An absolute encoder at the end of a motor shaft has its own bearings. Its stationary body holds them, the light source and the sensor board in line. Datum: front mounting plane on the axis, z rearward, angles from +x, mm.
- Bearings: two of 12 × 21 × 5, at z 1.8 and z 7, outer rings bonded in from the rear.
- Mount: spring sheet 0.3 thick at z 0, two M2.5 screws at radius 17, at 90° and 270°. The sheet flexes as the shaft runs out and may touch nothing else.
- Code disc: 39 across, z 13.7 to 14.7, turning at 3,000 rpm.
- Board: 54 across, front face at z 16.1; M2.5 at radius 24, at 30°, 150° and 270°; 2 mm pins at radius 24, at 0° and 180°.
- Light source: can 4.7 across, at radius 17.5 and 225°; its flange seats at z 7.5 from the front.
- Up to 101 °C; 20,000 a year.

The shape is a cup with a nose, and its accuracy lies in a few bores and faces. It is die-cast in A380, then faced, bored, drilled and tapped.

Both bearings sit in one straight bore of 21.02 mm, so they share an axis; the extra 0.02 is for the bond. A 19 mm land at z 1.8 stops the front one. The cup behind them is 42 mm wide at its floor, widens a little to the rear with its draft, and clears the code disc by 1.6 mm. Its wall, 5.9 mm thick at the floor and 5.5 mm at the rim, takes the board's screws and pins at mid-thickness. The rear rim at z 16.1 sets the sensor's height above the disc in one machined face.

Only two small feet reach the mounting plane. The nose stops 1 mm behind it, so the spring sheet is free to flex. The floor between z 7.5 and 12 carries the light source in a 4.8 mm hole, with its flange against the front side.

The part in FreeCAD (millimetres):

```python
"""Encoder body."""

import math
import FreeCAD as App
import Part
from FreeCAD import Vector

STOCK = 0.6  # left on cast faces that are machined
DRAFT = 1
CORE_DRAFT = 2
PITCH = {2.5: 0.45, 3: 0.5, 4: 0.7, 5: 0.8, 6: 1}
MOUNT_SCREW_R = 17
ENCODER_D, ENCODER_CUP_D, ENCODER_NOSE_D, ENCODER_NOSE_IN = 54, 42, 27, 1
ENCODER_FLOOR = (7.5, 12)
ENCODER_BEARING, ENCODER_BOND = (12, 21, 5), 0.02  # two 6801, bonded under preload
ENCODER_LAND_D, ENCODER_LAND = 19, ENCODER_NOSE_IN + 0.8
CODE_T = 1
CODE_IN = 13.7
SENSOR_GAP, SENSOR_H = 0.5, 0.9
ENCODER_L = CODE_IN + CODE_T + SENSOR_GAP + SENSOR_H
OPTICS_ANGLE, OPTICS_R = 225, 17.5
LED_HOLE = 4.8
BOARD_SCREW_R = 24
BOARD_TAP = 5.5
BOARD_ANGLES = (30, 150, 270)
BOARD_PIN_ANGLES = (0, 180)
BOARD_PIN = (2, 6)


def turned(point, angle):
    c, s = math.cos(math.radians(angle)), math.sin(math.radians(angle))
    return (point[0] * c - point[1] * s, point[0] * s + point[1] * c, *point[2:])


def around(radius, angles):
    return [turned((radius, 0), angle) for angle in angles]


def level(z):
    """The plane across the shaft at z, facing the rear."""
    return App.Placement(Vector(0, 0, z), App.Rotation())


def forward(z):
    """The plane across the shaft at z, facing the front; y stays upward."""
    return App.Placement(Vector(0, 0, z), App.Rotation(Vector(0, 1, 0), 180))


def slope(depth, angle=DRAFT):
    return depth * math.tan(math.radians(angle))


def half_section(*points):
    """A half section through (r, z), or (r, z, radius) where corners are rounded, to revolve."""
    corners = [Vector(p[0], 0, p[1]) for p in points]
    ends, arcs = [], []  # where each corner is entered and left, and its arc
    for i, p in enumerate(points):
        corner = corners[i]
        if len(p) == 2:
            ends.append((corner, corner))
            arcs.append(None)
            continue
        before = (corners[i - 1] - corner).normalize()
        after = (corners[(i + 1) % len(corners)] - corner).normalize()
        half = before.getAngle(after) / 2
        inward = (before + after).normalize()
        start = corner + before * (p[2] / math.tan(half))
        end = corner + after * (p[2] / math.tan(half))
        middle = corner + inward * (p[2] / math.sin(half) - p[2])
        ends.append((start, end))
        arcs.append(Part.Arc(start, middle, end).toShape())
    edges = []
    for i, arc in enumerate(arcs):
        if arc:
            edges.append(arc)
        edges.append(Part.LineSegment(ends[i][1], ends[(i + 1) % len(ends)][0]).toShape())
    return Part.Face(Part.Wire(edges))


def revolved(face):
    return face.revolve(Vector(0, 0, 0), Vector(0, 0, 1), 360)


def slot(inner, outer, radius, z):
    """A slot's outline at z, with its end centres on the y axis."""
    return Part.Wire([
        Part.LineSegment(Vector(radius, inner, z), Vector(radius, outer, z)).toShape(),
        Part.Arc(Vector(radius, outer, z), Vector(0, outer + radius, z), Vector(-radius, outer, z)).toShape(),
        Part.LineSegment(Vector(-radius, outer, z), Vector(-radius, inner, z)).toShape(),
        Part.Arc(Vector(-radius, inner, z), Vector(0, inner - radius, z), Vector(radius, inner, z)).toShape(),
    ])


def drill_depth(thread, depth):
    """How far the tap drill's full diameter goes under a thread of that depth."""
    return depth + 2 * PITCH[thread]


def tapped(thread, depth):
    """A blind tapped hole down from z = 0, with its drill's point."""
    core, floor = (thread - PITCH[thread]) / 2, drill_depth(thread, depth)
    return revolved(half_section((0, 0), (thread / 2, 0), (thread / 2, -depth), (core, -depth), (core, -floor), (0, -floor - slope(core, 20))))


def drilled(diameter, depth):
    """A plain hole down from z = 0."""
    return Part.makeCylinder(diameter / 2, depth, Vector(0, 0, -depth))


def holes(hole, plane, points):
    return [hole.transformed((plane * App.Placement(Vector(x, y, 0), App.Rotation())).toMatrix()) for x, y in points]


ENCODER_SCREWS = around(MOUNT_SCREW_R, (90, 270))


def encoder_body_casting():
    (front, floor), land, seat, top = ENCODER_FLOOR, ENCODER_LAND_D / 2 - STOCK, ENCODER_BEARING[1] / 2 - STOCK, ENCODER_L + STOCK
    casting = revolved(half_section((land - 0.1, ENCODER_NOSE_IN), (ENCODER_NOSE_D / 2, ENCODER_NOSE_IN), (ENCODER_NOSE_D / 2 + 0.3, front, 1), (ENCODER_D / 2, front), (ENCODER_D / 2 - 0.3, top), (ENCODER_CUP_D / 2 + 0.3, top),
                                    (ENCODER_CUP_D / 2, floor, 0.8), (seat, floor), (seat - 0.35, ENCODER_LAND + STOCK), (land, ENCODER_LAND + STOCK)))
    # two feet stand proud of the nose, so that the mount is free to flex
    inner, outer, radius = MOUNT_SCREW_R - 1.5, MOUNT_SCREW_R, 6.5 / 2
    foot = Part.makeLoft([slot(inner, outer, radius, front),
                          slot(inner, outer, radius - slope(front + STOCK, CORE_DRAFT), -STOCK)], True, True)
    return casting.fuse([foot, foot.rotated(Vector(0, 0, 0), Vector(0, 0, 1), 180)]).removeSplitter()


(front, floor), seat, land = ENCODER_FLOOR, (ENCODER_BEARING[1] + ENCODER_BOND) / 2, ENCODER_LAND_D / 2
body = encoder_body_casting()
body = body.cut(revolved(half_section((0, -1), (30, -1), (30, 0), (land, 0), (land, ENCODER_LAND), (seat, ENCODER_LAND), (seat, floor - 0.3),
                                      (seat + 0.3, floor), (seat + 0.3, ENCODER_L), (30, ENCODER_L), (30, ENCODER_L + 1), (0, ENCODER_L + 1))))
body = body.cut(holes(drilled(BOARD_PIN[0], ENCODER_L - front), level(ENCODER_L), around(BOARD_SCREW_R, BOARD_PIN_ANGLES))
                + holes(drilled(LED_HOLE, floor - front), level(floor), around(OPTICS_R, [OPTICS_ANGLE]))
                + holes(tapped(2.5, BOARD_TAP), level(ENCODER_L), around(BOARD_SCREW_R, BOARD_ANGLES))
                + holes(tapped(2.5, BOARD_TAP + 1), forward(0), ENCODER_SCREWS))

result = body.removeSplitter()
Part.show(result)
```
